- Job: gives a floor-cleaning robot's drive wheel its grip on smooth, sometimes wet floors, in both directions of travel. The same part goes on the left and the right wheel.
- Hub: hard ABS rim, 17 wide, 46.8 across at one edge and 46.4 at the other, about 1.8 thick at its open edge. The tyre must stay on it for life.
- Axle height: 26 above the floor.
- Room: 22 between the well's wall and the gear arm, with the wheel near the middle.
- Load: up to 9 N per wheel; torque 0.1 N m rated, 0.25 N m peak; 92 rpm.
- Surroundings: hair, grit, water with household cleaner.
- Quantity: 300,000 a year.

A soft tread on a hard rim that must never creep points to TPE moulded straight over the hub. No glue or stretching step is needed.

The axle height sets the diameter at 52 mm, which leaves about 2.6 mm of TPE on the rim. At 19 mm wide the tyre overhangs the rim by 1 mm at each edge, and there it turns in over the rim's ends by about 1.5 mm. These lips hold it sideways even if the bond lets go.

Three grooves round the tread, 1 mm wide and 0.7 mm deep, part it into four rows and give water somewhere to go. Sixteen cross grooves of the same section add edges that bite under drive. Between the outer rows they form chevrons that point alternately forward and back, so grip is alike both ways and one tyre suits either side. The grooves are shallow enough for the soft tread to strip from the mould. The shoulders are rounded to 2.2 mm.

The part in FreeCAD (millimetres):

```python
"""Tyre. The origin is the wheel's centre, not the floor, and z runs along the axle; the rim's wider edge is at +z."""

import math
import FreeCAD as App
import Part
from FreeCAD import Vector

TYRE_D, TYRE_W = 52, 19
TREAD_ROWS = 16
TREAD_LINES = (-4.3, 0, 4.3)
GROOVE = (1, 0.7)
RIM_D = 46.8


def cross_groove(way):
    """One cross groove of the tread: straight on the shoulders, a chevron between them."""
    half, line, peak = GROOVE[0] / 2, TREAD_LINES[2], 1.7 * way
    x0, x1 = TYRE_D / 2 - GROOVE[1], TYRE_D
    path = [(0, -TYRE_W), (0, -line), (peak, 0), (0, line), (0, TYRE_W)]
    points = [Vector(x0, y - half, z) for y, z in path] + [Vector(x0, y + half, z) for y, z in path[::-1]]
    return Part.Face(Part.makePolygon(points + points[:1])).extrude(Vector(x1 - x0, 0, 0))


def make_tyre():
    r, seat, half = TYRE_D / 2, RIM_D / 2, TYRE_W / 2
    shoulder = 2.2
    bend = shoulder * (1 - math.sqrt(0.5))

    tread = [(r, shoulder - half)]
    for z in TREAD_LINES:
        low, high = z - GROOVE[0] / 2, z + GROOVE[0] / 2
        tread += [(r, low), (r - GROOVE[1], low), (r - GROOVE[1], high), (r, high)]
    tread.append((r, half - shoulder))
    inside = [(r - shoulder, half), (seat - 1.6, half), (seat - 1.6, half - 1), (seat, half - 1), (seat - 0.2, 1 - half), (seat - 1.6, 1 - half), (seat - 1.6, -half), (r - shoulder, -half)]

    tread = [Vector(x, 0, z) for x, z in tread]
    inside = [Vector(x, 0, z) for x, z in inside]
    upper = Part.Arc(tread[-1], Vector(r - bend, 0, half - bend), inside[0]).toShape()
    lower = Part.Arc(inside[-1], Vector(r - bend, 0, bend - half), tread[0]).toShape()
    profile = Part.Wire(Part.makePolygon(tread).Edges + [upper] + Part.makePolygon(inside).Edges + [lower])
    tyre = Part.Face(profile).revolve(Vector(0, 0, 0), Vector(0, 0, 1), 360)

    grooves = [cross_groove((-1) ** k).rotated(Vector(0, 0, 0), Vector(0, 0, 1), 360 * (k + 0.5) / TREAD_ROWS) for k in range(TREAD_ROWS)]
    return tyre.cut(grooves).removeSplitter()


result = make_tyre()
Part.show(result)
```
